- Closes the oil room at the back of a robot's wrist-bend gear, and turns with the gear's case.
- Datum: the back face of the case's flange; z points away from the gear.
- The case's body, Ø196, stands 30 mm proud of that face. An O-ring sits in it at z 6.
- Sixteen M10 screws on Ø216 pass through cover and flange into the part beyond. That joint carries 3 kNm at peak.
- Ten screw heads, Ø16, on a Ø136 circle stand up to z 40. They don't turn with the cover.
- The oil must be filled and drained from this side, with the wrist turned to suit.
- It sits at the end of the arm, so weight counts. Splashes and oil mist.
- 2,000 a year.

It is a cup with a flat rim. A356 keeps it light, and sand casting puts the metal near its final shape. It is then turned all over.

- The bore is Ø196 and 32 mm deep. It takes the gear's body and seals on its O-ring.
- A second step, Ø158 to a depth of 42 mm, clears the fixed screw heads by 3 mm at the side and 2 mm at the end.
- The end wall is 5 mm thick, as it only holds oil.
- The rim is Ø236. Counterbores sink the sixteen heads, which bear 34 mm above the flange.

The joint needs 3 kNm / 0.108 m / 0.15 / 16 = 12 kN a screw. The screws can therefore be tightened well below their limit, to spare the aluminium under their heads.

Two M10 × 1 plugs sit opposite each other, so one can fill while the other vents or drains.

The model, in FreeCAD:

```python
"""Reducer cover."""

import math
import FreeCAD as App
import Part
from FreeCAD import Vector

Z = Vector(0, 0, 1)
CLEAR = {10: 11}


def ring(circle, count, start=0, z=0):
    """Places on a bolt circle."""
    angles = [math.radians(start + 360 * k / count) for k in range(count)]
    return [Vector(circle / 2 * math.cos(a), circle / 2 * math.sin(a), z) for a in angles]


def turned(profile):
    """A round piece from points (diameter, z)."""
    points = [Vector(d / 2, 0, z) for d, z in profile]
    face = Part.Face(Part.makePolygon(points + points[:1]))
    return face.revolve(Vector(0, 0, 0), Z, 360)


def drilled(places, d, depth):
    return [Part.makeCylinder(d / 2, depth, p) for p in places]


def plug_holes(places, wall):
    """For the wrist's M10 x 1 oil plugs."""
    return drilled([p - Z * (wall + 1) for p in places], 10, wall + 2)


def case_bolts(z=0):
    circle, count = 216, 16
    return ring(circle, count, 180 / count, z)


OUTER = [(234, 0), (236, 1), (236, 42), (226, 47)]
INNER = [(198, 0), (196, 1), (196, 32), (160, 32), (158, 33), (158, 42), (0, 42), (0, 47)]
A5_COVER = turned(OUTER + INNER[::-1])
A5_COVER_SEATS = drilled(case_bolts(34), 17, 14)
COVER_PLUGS = ring(176, 2, 90, 47)
A5_COVER_HOLES = drilled(case_bolts(-1), CLEAR[10], 36) + plug_holes(COVER_PLUGS, 15)

result = A5_COVER.cut(A5_COVER_SEATS).cut(A5_COVER_HOLES)
Part.show(result)
```
